A glass lifter's stabiliser arm, a 60 mm square tube, swings between two horizontal ears on an upright Ø25 pin whose axis is 45 mm from the wall plate that carries them. The arm is locked pointing straight out or folded 90° to the rear by a Ø12 pin on its centre line, 45 mm from the hinge, and it stops against two Ø14 upright pegs welded between the ears, one 37 mm forward and 36 mm outward of the hinge, the other 50 mm rearward and 37 mm toward the wall. A loaded castor pulls or pushes each ear in its own plane with 59 kN at the hinge and lifts the arm against the upper ear with 6.9 kN, and a castor that catches while driving puts 31 kN on each ear at the lock pin; the machine works outdoors and 600 ears are needed a year.

The two large loads lie in the plane of the ear and only the lift bends it, so a flat plate welded along one edge is enough. I take 12 mm S355, laser-cut, with the pin holes finished to size.

At the hinge the pressure is 59,000 / (25 × 12) = 197 MPa. At the lock pin it is 31,000 / (12 × 12) = 215 MPa. Both are below the yield strength.

The lift bends the upper ear most when the arm bears on its outer edge, 109 mm from the weld: 6,900 × 109 / (128 × 12² / 6) = 245 MPa. The push at the hinge adds 59,000 / (128 × 12) = 38 MPa. Together that is 283 MPa, below the 355 MPa at which S355 yields.

The ear is 128 mm wide, which covers both pegs and leaves 12.7 mm of steel outside each 12.5 mm lock hole. The outer corners are rounded to 30 mm so they do not catch legs.

Two lock holes serve the arm's two positions. A third, opposite the folded one, would make the plate symmetrical, so it could not be welded in the wrong way up. But the lock pin also drops into any hole beside the arm, where it passes 9 mm clear of the tube and lets the arm swing 37° before the two meet, so I leave the third out. One blank still does for all four places, turned over for the other side of the machine. The welding fixture holds each ear by a pin in its rear lock hole, so an ear that is the wrong way up does not go on.

Both holes are needed, so the arm must block the one it does not use. I ask the arm's designer to weld a 12 mm square bar, 40 mm long, upright on each side of the tube, level with the hinge pin. It reaches 30 + 12 = 42 mm from the hinge axis, 3 mm into the lock pin's way and 3 mm short of the wall plate, and its corners pass the forward peg 2 mm clear. The arm still lacks these bars. Until it has them, the pin can stand in the rear hole beside an arm that points out, and the stabiliser looks locked while it is free to swing 37°.

The model, in CadQuery:

```python
"""Stabiliser ear."""

import cadquery as cq

BODY_HALF = 317
STAB_Y = 374
STAB_BASE_T = 12
STAB_EAR_T = 12
STAB_LOCK_R = 45
LOCK_D = 12

root, half = STAB_Y - BODY_HALF - STAB_BASE_T, STAB_LOCK_R + 19

plate = (
    cq.Workplane("XY")
    .box(2 * half, root + half, STAB_EAR_T, centered=False)
    .translate((-half, -half, 0))
    .edges("|Z and <Y")
    .fillet(30)
    .faces(">Z")
    .workplane(origin=(0, 0, 0))
    .hole(25)
    .pushPoints([(STAB_LOCK_R, 0), (0, -STAB_LOCK_R)])  # arm folded, arm out; a third would take the pin beside the arm
    .hole(LOCK_D + 0.5)
)

result = plate
```
